The frame of a two-lever corkscrew: it stands on the bottle and carries all the rest. x runs down the axis from its top face.
- A ringed shaft, 10.6 mm across, slides and spins on the axis. With the levers shut it needs guiding from x = 3 to 39. The knob's neck, 14 × 11.8 mm, lands on the top face.
- Two levers, hubs 5.7 mm thick with teeth to 15 mm radius, swing 109° on 3.9 mm rivets at x = 13.5, 17.8 mm either side. The rivets measure 10.9 mm from 5.3 mm head to washer.
- Shut, the levers' inner edges lie 13.3 mm off the axis at x = 36 and rest on the body at x = 92, 19.9 mm off.
- A snap-in seat, 36.7 mm across and widening 1° a side, fills x = 102.5 to the mouth at 111.5. Its bead, 0.4 high and 3 wide, is at x = 107.
- Drawn corks rise to x = 60 and are held by the fingers.
- Loads: 360 N per rivet, 700 N at the seat.
- Under 40 g; 200,000 a year.

Some 30 cm³ of material under 40 g means plastic, so I mould it in ABS with walls near 3 mm. A long core leaves through the mouth, and the barrel widens toward it from 15 to 40.6 mm.

A solid guide for the shaft would sink, so a short 10.85 mm bore is carried on by four thin ribs to x = 43.5, with ramps that lead the rings in.

Two pairs of cheeks hold the rivets, with slots 5.9 mm wide at the axis that open outward for draft. The front cheeks have shallow recesses round the heads, which leave 2.2 mm of bearing: 180/(3.9 × 2.2) = 21 MPa, which ABS takes. Coves blend the cheeks into the barrel.

Two pointed oval windows, 43 mm long, let finger and thumb hold the cork. They and the rivet holes lie along the pull of the outer mould halves. The mouth has a shoulder that takes the bottle's push and a groove only 0.3 mm deep, so that it strips off the core.

The part in build123d (millimetres):

```python
"""Body."""

from math import radians, sqrt, tan
from build123d import *

DRAFT = 1
SLOPE = tan(radians(DRAFT))
RUN_OUT = 20  # how far the hollows run on past an open end
BODY_L = 111.5
BARREL = [(0, 7.5), (16, 10.6), (32, 13.2), (56, 16.4), (80, 19), (98, 20.1), (BODY_L, 20.3)]  # x, radius
RIM_R = 0.8
ROOM = [(9, 6.2), (32, 10.2), (56, 13.4), (80, 16), (102.5, 17.1)]  # x, radius inside a wall of 3
BORE_D = 10.85  # guides the rack
RIB_W, RIB_END, RIB_ANGLES = 1.5, 43.5, (45, 135, 225, 315)  # four ribs carry the bore on to the rack's journal
RAMP_L, RAMP_H = 2, 0.7  # leads the rings onto the ribs and into the bore
CHEEK_Z, SLOT_W, SLOT_END, TOOTH_PLAY = 5.6, 5.9, 46, 0.6
CHEEK_ROOT, CHEEK_APEX, CHEEK_WAIST, CHEEK_FOOT = (4.7, 5), (0, 41), (28.5, 19), (50, 13.3)
CHEEK_TIP_R, CHEEK_EDGE_R = 5.3, 0.6
BLEND, BLEND_SINK = [(4.5, 0.6), (14, 2), (24, 2.5), (34, 2), (44, 0.6)], 0.05  # x, radius between cheek and barrel
WINDOW = [(46.5, 0), (49.5, 5.5), (58, 7.9), (71, 6.7), (81, 4.3), (88, 1.6), (89.5, 0)]  # x, half width
WINDOW_BEVEL = 1
PIVOT_X, PIVOT_Y, PIVOT_D = 13.5, 17.8, 4
RECESS_D, RECESS_H = 6, 0.3  # round each rivet's head
SEAT_X = ROOM[-1][0]
SEAT_L = BODY_L - SEAT_X
SEAT_D = 36.7
BEAD_X, BEAD_W, BEAD_H, SEAT_PLAY = 4.5, 3, 0.4, 0.1  # snaps into a groove in the mouth
TIP_R = 15


def body_rib():
    """A guide rib on the +z side; its sides are drafted and widen to the root, its narrow crest runs straight."""
    start, bore = ROOM[0][0] - RAMP_L, BORE_D / 2
    with BuildPart() as rib:
        with BuildSketch(Plane.XZ):
            Polygon((start, bore), (RIB_END - RAMP_L, bore), (RIB_END, bore + RAMP_H), (RIB_END, 3 * bore), (start, 3 * bore), align=None)
        extrude(amount=bore, both=True)
        with BuildSketch(Plane.YZ.offset(start)):
            Polygon((-RIB_W / 2, bore - RAMP_H), (RIB_W / 2, bore - RAMP_H), (RIB_W, 3 * bore), (-RIB_W, 3 * bore), align=None)
        extrude(amount=RIB_END - start, taper=DRAFT / 2, mode=Mode.INTERSECT)
    return rib.part


def body_room():
    """The hollow from the guide bore to the mouth, less the guide ribs."""
    start, rib = ROOM[0][0] - RAMP_L, body_rib()
    seat = lambda x, out=0: (SEAT_X + x, SEAT_D / 2 + SEAT_PLAY + x * SLOPE + out)
    with BuildPart() as room:
        with BuildSketch():
            with BuildLine():
                Spline(*ROOM)
                Polyline(ROOM[-1], seat(0), seat(BEAD_X - BEAD_W / 2))
                ThreePointArc(seat(BEAD_X - BEAD_W / 2), seat(BEAD_X, BEAD_H - SEAT_PLAY), seat(BEAD_X + BEAD_W / 2))
                Polyline(seat(BEAD_X + BEAD_W / 2), seat(SEAT_L + RUN_OUT), (BODY_L + RUN_OUT, 0), (start, 0), (start, BORE_D / 2), ROOM[0])
            make_face()
        revolve(axis=Axis.X)
        for angle in RIB_ANGLES:
            add(rib, rotation=(angle, 0, 0), mode=Mode.SUBTRACT)
    return room.part


def body_bore():
    """The guide bore, drafted toward the top."""
    end = ROOM[0][0] - RAMP_L
    with BuildPart() as bore:
        with BuildSketch(Plane.YZ.offset(end)):
            Circle(BORE_D / 2)
        extrude(amount=-end - RUN_OUT, taper=-DRAFT / 2)
    return bore.part


def body_slot():
    """The room between the cheeks on the +y side, open outward."""
    sweep_r, reach = TIP_R + TOOTH_PLAY, PIVOT_Y + TIP_R + RUN_OUT
    with BuildPart() as slot:
        with BuildSketch():
            with BuildLine():
                arc = CenterArc((PIVOT_X, PIVOT_Y), sweep_r, 180, 90)
                Polyline(arc @ 1, (SLOT_END, PIVOT_Y - sweep_r), (SLOT_END + reach * SLOPE, reach),
                         (PIVOT_X - sweep_r - reach * SLOPE, reach), arc @ 0)
            make_face()
        extrude(amount=CHEEK_Z, both=True)
        with BuildSketch(Plane.YZ):
            inner, outer = SLOT_W / 2, (SLOT_W + reach * SLOPE) / 2
            Polygon((0, -inner), (reach, -outer), (reach, outer), (0, inner), align=None)
        extrude(amount=BODY_L, both=True, mode=Mode.INTERSECT)
    return slot.part


def body_blend():
    """The cove between one cheek's face and the barrel; it dips a little into both."""
    barrel = Edge.make_spline(BARREL)
    with BuildPart() as blend:
        for x, radius in BLEND:
            reach, z = barrel.intersect(Plane.YZ.offset(x))[0].Y + radius - BLEND_SINK, CHEEK_Z + radius - BLEND_SINK
            centre = Vector(sqrt(reach**2 - z**2), z)
            on_cheek, on_barrel = centre - (0, radius), centre * (1 - radius / reach)
            with BuildSketch(Plane.YZ.offset(x)):
                with BuildLine():
                    RadiusArc(on_cheek, on_barrel, radius)
                    Polyline(on_barrel, (on_barrel.X - 1, CHEEK_Z - 1), on_cheek)
                make_face()
        loft()
    return blend.part


def body_outside():
    """Barrel and cheeks, still solid, with the windows and rivet holes."""
    blend = body_blend()
    with BuildPart() as cheeks:
        with BuildSketch() as cheek:
            with BuildLine():
                Polyline(CHEEK_FOOT, (CHEEK_FOOT[0], CHEEK_ROOT[1]), CHEEK_ROOT, CHEEK_APEX)
                ThreePointArc(CHEEK_APEX, CHEEK_WAIST, CHEEK_FOOT)
            make_face()
            fillet(cheek.vertices().sort_by(Axis.Y)[-1], CHEEK_TIP_R)
        extrude(amount=CHEEK_Z, taper=DRAFT)
        fillet(cheeks.edges().group_by(Axis.Z)[-1], CHEEK_EDGE_R)
        add(blend)
        mirror(about=Plane.XY)
        mirror(about=Plane.XZ)
    with BuildPart() as body:
        with BuildSketch() as profile:
            with BuildLine():
                Spline(*BARREL)
                Polyline(BARREL[-1], (BODY_L, 0), (0, 0), BARREL[0])
            make_face()
            fillet(profile.vertices().sort_by(Axis.Y)[-2:], RIM_R)
        revolve(axis=Axis.X)
        for side in (1, -1):
            for z in (0, SEAT_D):
                with BuildSketch(Plane.XY.offset(side * z)):
                    grow, middle = z * SLOPE, (WINDOW[0][0] + WINDOW[-1][0]) / 2
                    half = [(x + grow * (x - middle) / (middle - WINDOW[0][0]), y and y + grow) for x, y in WINDOW]
                    with BuildLine():
                        Spline(*half, *[(x, -y) for x, y in half[-2:0:-1]], periodic=True)
                    make_face()
            loft(mode=Mode.SUBTRACT)
        rims = [e for e in body.edges() if e.is_closed and abs(e.center(CenterOf.MASS).Z) > CHEEK_Z]
        chamfer(rims, WINDOW_BEVEL)
        add(cheeks.part)
        with Locations((PIVOT_X, PIVOT_Y, CHEEK_Z), (PIVOT_X, -PIVOT_Y, CHEEK_Z)):
            CounterBoreHole(PIVOT_D / 2, RECESS_D / 2, RECESS_H)
    return body.part


outside, room, bore, slot = body_outside(), body_room(), body_bore(), body_slot()
with BuildPart() as body:
    add(outside)
    for hollow in (room, bore, slot, slot.mirror(Plane.XZ)):
        add(hollow, mode=Mode.SUBTRACT)

result = body.part
```
